Design the cover that closes the cable side of a robot's shoulder against dust and fingers, indoors, for 400 arms a year. It stands on a flat cast rim. Positions are forward and up from the shoulder axis, heights are outward from the rim. The rim's outline is an arc of radius 110 mm about (0, 0) and one of radius 86 about (−60, −100), joined by tangents. A steel bracket spans the opening, with its outer face 4.8 mm high and M4 threads at (0, 61) and (−5, −60). Button screw heads reach 7 mm high at (0, 99.5), (−135.5, −100) and (44, −99). The cover carries no load beyond knocks and a leaning hand. It may stand out up to 50 mm, and nothing on it should snag a sleeve.

A shallow dome stiffens a thin shell better than a flat lid, and sheds sleeves. I mould it in ABS, with a 2.6 mm wall.

From the rim a 2.5 mm wall runs into an 8 mm rounded edge. A long arc then rises to 23 mm and levels out 78 mm in from the outline. Over the bracket's screw heads, 10.5 mm inside the outline, the shell still clears them by over a millimetre.

The two M4 screws sit in wells with their seats 12 mm above the rim, so the heads lie about 5 mm or more under the surface. Below each seat a hollow boss reaches down to the bracket. Tightening therefore presses on the boss and does not bend the dome.

Outer walls have 2° of draft, and wells and bosses taper along the same direction. The mould opens straight, with no slides, which keeps the tool affordable at 400 a year. Two oblong pads stand 0.9 mm proud.

The part in build123d (millimetres):

```python
"""Left shoulder cover."""

import math
from functools import cache
from typing import NamedTuple
from build123d import *

J2_FORWARD, J2_HEIGHT = 130, 450
X, Y, Z = Vector(1, 0, 0), Vector(0, 1, 0), Vector(0, 0, 1)
LEFT = 1
J2 = Vector(J2_FORWARD, 0, J2_HEIGHT)
METRIC = {3: (0.5, 3.4, 5.5, 2.5), 4: (0.7, 4.5, 7, 3), 5: (0.8, 5.5, 8.5, 4), 6: (1, 6.6, 10, 5), 8: (1.25, 9, 13, 6), 10: (1.5, 11, 16, 8), 12: (1.75, 13.5, 18, 10), 16: (2, 17.5, 24, 14)}
BUTTON_HEADS = {3: (5.7, 1.65, 2), 4: (7.6, 2.2, 2.5), 6: (10.5, 3.3, 4), 8: (14, 4.4, 5)}  # ISO 7380: diameter, height, key


def polar(radius, degrees):
    return radius * math.cos(math.radians(degrees)), radius * math.sin(math.radians(degrees))


def grown(circles, by):
    return [(u, v, r + by) for u, v, r in circles]


def arcs(circles):
    """Each circle of an outline with the angles between which the outline runs on it."""
    ways = [math.degrees(math.atan2(b[1] - a[1], b[0] - a[0]) - math.acos((a[2] - b[2]) / math.dist(a[:2], b[:2]))) for a, b in zip(circles, circles[1:] + circles[:1])]
    return [(*circle, ways[k - 1], ways[k - 1] + (ways[k] - ways[k - 1]) % 360) for k, circle in enumerate(circles)]


def outline(circles):
    if len(circles) == 1:
        return Wire.make_circle(circles[0][2], Plane((*circles[0][:2], 0)))
    spans = [[Vector(u, v) + Vector(polar(r, angle)) for angle in (a, (a + b) / 2, b)] for u, v, r, a, b in arcs(circles)]
    return Wire([edge for span, after in zip(spans, spans[1:] + spans[:1]) for edge in (Edge.make_three_point_arc(*span), Edge.make_line(span[2], after[0]))])


def stacked(plane, circles, steps):
    """A body through one outline at several levels: steps are (height over the plane, growth)."""
    return Solid.make_loft([plane.offset(height) * outline(grown(circles, by)) for height, by in steps], ruled=True)


def side(circles, *steps):
    """The outline in x, z; steps along y."""
    return stacked(Plane.XZ, circles, [(-y, by) for y, by in steps])


def swept(circles, profile):
    """A profile run round an outline in x, z. profile(at) gives its edges, with at(growth, y) for their points."""
    faces, spans = [], arcs(circles)

    def edges(u, v, r, angle):
        return profile(lambda by, y: Vector(u + polar(r + by, angle)[0], y, v + polar(r + by, angle)[1]))

    for (u, v, r, a, b), (u2, v2, r2, _, _) in zip(spans, spans[1:] + spans[:1]):
        run = Vector(u2 - u + polar(r2 - r, b)[0], 0, v2 - v + polar(r2 - r, b)[1])
        faces += [Face.revolve(edge, b - a, Axis((u, 0, v), -Y)) for edge in edges(u, v, r, a)]
        faces += [Face.extrude(edge, run) for edge in edges(u, v, r, b)]
    flat = profile(lambda by, y: Vector(by, y))
    faces += [Face(Plane.XZ.offset(-end.Y) * outline(grown(circles, end.X))) for end in (flat[0] @ 0, flat[-1] @ 1)]
    return Solid(Shell(faces))


def section(points):
    """Half the section of a round piece: (radius, z)."""
    return Face(Wire.make_polygon([(r, 0, z) for r, z in points]))


def turned(points, at=(0, 0, 0), way=Z):
    return Solid.revolve(Plane(at, z_dir=way) * section(points), 360, Axis(at, way))


def frame(origin, way, across=X):
    return Plane(origin, x_dir=across, z_dir=way).location


def placed(place, u, v, w=0.0):
    return (place * Location((u, v, w))).position


def turned_by(place, way):
    return placed(place, *way) - place.position


class Holes(NamedTuple):
    """Drilled holes, given by their mouths. A counterbore stands over the mouth."""

    name: str
    mouths: list
    out: Vector
    d: float
    depth: float
    tap: int = 0
    thread: float = 0
    sink: tuple = (0, 0)  # diameter, depth
    reamed: bool = False
    fine: float = 0  # the pitch of a fine thread

    pitch = property(lambda self: self.fine or METRIC[self.tap][0])

    def tools(self):
        steps = [(self.sink[0], self.sink[1] + 0.2, 0)] if self.sink[0] else []
        top = 0 if steps else 0.2
        if self.tap:
            steps.append((self.tap, top, -self.thread))
        if self.depth > self.thread:
            steps.append((self.d, -self.thread if self.tap else top, -self.depth))
        half = [(0, steps[0][1]), *[(d / 2, z) for d, *ends in steps for z in ends], (0, steps[-1][2])]
        return [turned(half, mouth, self.out) for mouth in self.mouths]

    def threads(self):
        return [{"male": False, "d": self.tap, "pitch": self.pitch, "from": p, "to": p - self.out * self.thread} for p in self.mouths]


def tapped(name, mouths, out, size, thread, through=False):
    pitch = METRIC[size][0]
    return Holes(name, [Vector(p) for p in mouths], out, {8: 6.8, 12: 10.2}.get(size, size - pitch), thread if through else thread + 2 * pitch, size, thread)


class Bolts(NamedTuple):
    """A set of screws, given by the seats of their heads in the robot's frame; grip: what lies between head and thread."""

    name: str
    size: int
    length: int
    grip: float
    seats: list
    out: Vector
    standard: str = "ISO4762"

    def seen_from(self, place, below=0.0):
        return [placed(place.inverse(), *(p - self.out * below)) for p in self.seats], turned_by(place.inverse(), self.out)

    def spots(self, place):
        return [(p.X, p.Y) for p in self.seen_from(place)[0]]

    def tapped(self, place, through=0.0):
        thread = through or round(self.length - self.grip + 2 * METRIC[self.size][0], 1)
        return tapped(self.name, *self.seen_from(place, self.grip), self.size, thread, bool(through))

    def passing(self, place, sunk=0.0, from_behind=False):
        _, hole, head, _ = METRIC[self.size]
        mouths, out = self.seen_from(place, self.grip if from_behind else 0)
        return Holes(self.name, mouths, -out if from_behind else out, hole, self.grip, sink=(math.ceil(head + 0.4) if sunk else 0, sunk))

    def copies(self):
        return [Plane(p, z_dir=self.out).location * make_screw(self.standard, self.size, self.length) for p in self.seats]

    def names(self):
        return [f"{self.name}-{k + 1}" for k in range(len(self.seats))]


def bolts(name, size, length, grip, place, spots, level, way=1, standard="ISO4762"):
    """Screws at spots of a frame, their heads at that level, looking along (1) or against (-1) its z."""
    return Bolts(name, size, length, grip, [placed(place, u, v, level) for u, v in spots], turned_by(place, Z * way), standard)


def side_frame(centre, sign, level):
    """A frame on the right or left of a link: its x, y are the robot's x, z, and its z looks to the right."""
    return frame(centre + Y * sign * level, -Y)


def side_bolts(name, size, length, grip, centre, sign, spots, level, standard="ISO4762"):
    return bolts(name, size, length, grip, side_frame(centre, sign, level), spots, 0, -sign, standard)


@cache
def make_screw(standard, size, length):
    pitch, _, head, key = METRIC[size]
    if standard == "ISO7380":
        head, high, key = BUTTON_HEADS[size]
        crown = [(head / 2, 0.15 * high), (0.45 * head, 0.45 * high), (0.66 * key, high)]
    else:
        high = size
        crown = [(head / 2, 0.9 * high), (0.45 * head, high)]
    with BuildPart() as screw:
        revolve(section([(0, -length), (size / 2 - 0.6 * pitch, -length), (size / 2, 0.6 * pitch - length), (size / 2, 0), (head / 2, 0), *crown, (0, high)]), Axis.Z)
        with BuildSketch(Plane.XY.offset(high)):
            RegularPolygon(key / 2, 6, major_radius=False)
        extrude(amount=-0.55 * high, mode=Mode.SUBTRACT)
    return screw.part


COVER_WALL, COVER_DRAFT, PAD_RISE = 2.6, math.radians(2), 0.9
SHOULDER_CHEEK = [(0, 0, 110), (-60, -100, 86)]
SHOULDER_RIM = 159
BRACKET = 4.76
RIGHT_SHOULDER_SCREWS = [(-15, 7), (18, 7), (-76, -92), (-41, -92)]  # of the opposite cover; here they only set the ends of the two pads, which take no screws
LEFT_SHOULDER_SCREWS = [(0, 61), (-5, -60)]
SHOULDER_PADS = [[(u, v, 6.5) for u, v in pair] for pair in (RIGHT_SHOULDER_SCREWS[:2], RIGHT_SHOULDER_SCREWS[2:])]


class Dome(NamedTuple):
    """A cover's crown: a short wall, a rounded edge, and an arc that levels out so far in from the outline."""

    circles: list
    wall: float
    edge: float
    crown: float
    reach: float

    @property
    def centres(self):
        """Of the edge's arc and the crown's, as (growth, height), and the crown's radius."""
        edge = Vector(-self.edge - self.wall * math.tan(COVER_DRAFT), self.wall)
        rise = self.crown - self.wall
        radius = ((self.reach + edge.X) ** 2 + rise**2 - self.edge**2) / (2 * (rise - self.edge))
        return edge, Vector(-self.reach, self.crown - radius), radius

    def solid(self, sign, less=0.0):
        edge, crown, radius = self.centres
        meet = math.degrees(math.atan2((edge - crown).Y, (edge - crown).X))
        spans = ((edge, self.edge - less, math.degrees(COVER_DRAFT), meet), (crown, radius - less, meet, 90))
        bows = [[centre + Vector(polar(r, angle)) for angle in (a, (a + b) / 2, b)] for centre, r, a, b in spans]
        foot = Vector(bows[0][0].X + bows[0][0].Y * math.tan(COVER_DRAFT), 0)
        return swept(self.circles, lambda at: [Edge.make_line(at(foot.X, 0), at(bows[0][0].X, sign * bows[0][0].Y)), *(Edge.make_three_point_arc(*(at(p.X, sign * p.Y) for p in bow)) for bow in bows)])


SHOULDER_DOME = Dome(SHOULDER_CHEEK, 2.5, 8, 23, 78)
LEFT_SHOULDER_BOLTS = side_bolts("Left shoulder cover screw", 4, 12, 12 - BRACKET, J2, LEFT, LEFT_SHOULDER_SCREWS, SHOULDER_RIM + 12)


def cover_at(centre, sign, rim):
    return Location(centre + Y * sign * rim)


def screw_wells(screws, place, notch=None):
    """What a moulding loses outside and gains inside at its screws. notch(seat): the way in which a well is open."""
    seats, out = screws.seen_from(place)
    _, hole, head, _ = METRIC[screws.size]
    wells, bosses = [], []
    for p in seats:
        plane = Plane(p, x_dir=notch(p) if notch else X, z_dir=out)
        well = [(0, 0, head / 2 + 0.5), (14, 0, head / 2 + 1)] if notch else [(0, 0, head / 2 + 0.5)]
        wells += [stacked(plane, well, [(0, 0), (45, 1)]), stacked(plane, [(0, 0, hole / 2)], [(-screws.grip, 0), (0.5, 0.01 * screws.grip + 0.05)])]
        if screws.grip > 4:
            bosses.append(stacked(plane, [(0, 0, hole / 2 + 1.8)], [(-screws.grip, 0), (-1, 0.02 * screws.grip)]))
        bosses.append(stacked(plane, grown(well, 2), [(-2.2 if screws.grip > 4 else -screws.grip, 0), (45, 1)]))
    return wells, bosses


def moulding(skin, room, screws, place, notch=None):
    """The outer body of a cover and the room under it, both with their screw wells."""
    wells, bosses = screw_wells(screws, place, notch)
    return skin.cut(*wells), room.cut(*bosses)


def teardrop_cover(dome, sign, pads, screws, place):
    def body(less):
        raised = dome.solid(sign, less - PAD_RISE)
        return dome.solid(sign, less).fuse(*[raised & side(grown(pad, -less), (sign * 10, 0.5), (sign * (dome.crown + 2), 0)) for pad in pads])

    return moulding(body(0), body(COVER_WALL), screws, place)


def left_shoulder_cover_form():
    return teardrop_cover(SHOULDER_DOME, LEFT, SHOULDER_PADS, LEFT_SHOULDER_BOLTS, cover_at(J2, LEFT, SHOULDER_RIM))


def shell_piece(skin, room):
    with BuildPart() as cover:
        add(skin)
        add(room, mode=Mode.SUBTRACT)
    return cover.part


result = shell_piece(*left_shoulder_cover_form())
```
